In a camera mast, crank pins each carry two links side by side. The pins of the first and last crank have only one link, which would slide along the pin and run out of line.

Needed: something to fill the empty place, next to the crank on some pins and next to the clip on others.
- Pin: 7.85 mm diameter.
- A link with its bush flange takes up 5.76 mm along the pin. The flange is 15 mm in diameter.
- From the crank's face to the retaining clip there are 12.4 mm.
- The link swings half a turn against it, with only light side force.
- No grease; damp air. It is put on and taken off by hand.
- 160 a year.

It should behave like the link that is missing, so I make it 5.76 mm long. Link and spacer together take 11.52 mm of the 12.4 mm, and 0.9 mm stays free so that nothing binds.

The outside is 15 mm, the same as the bush's flange. The link's plain side then runs against a face as large as its flange. The bore is 8.2 mm, loose enough to drop over the pin by hand and free to turn with the link or stand still.

Acetal runs dry against stainless steel and hardly swells in damp air, so the length keeps. At 160 a year a ring is quickly turned and parted from rod, and a mould would never pay. Edges are broken by 0.3 mm, and it has no front or back that could be fitted wrongly.

The part in FreeCAD (millimetres):

```python
"""Link spacer. Fills the lane of the missing link at each end of the linkage."""

import FreeCAD as App
import Part
from FreeCAD import Vector

LINK_T = 4.76
PIN_D = 8

spacer = Part.makeCylinder(15 / 2, LINK_T + 1)
spacer = spacer.cut(Part.makeCylinder((PIN_D + 0.2) / 2, LINK_T + 1))
rims = [e for e in spacer.Edges if isinstance(e.Curve, Part.Circle)]
spacer = spacer.makeChamfer(0.3, rims)

result = spacer
Part.show(result)
```
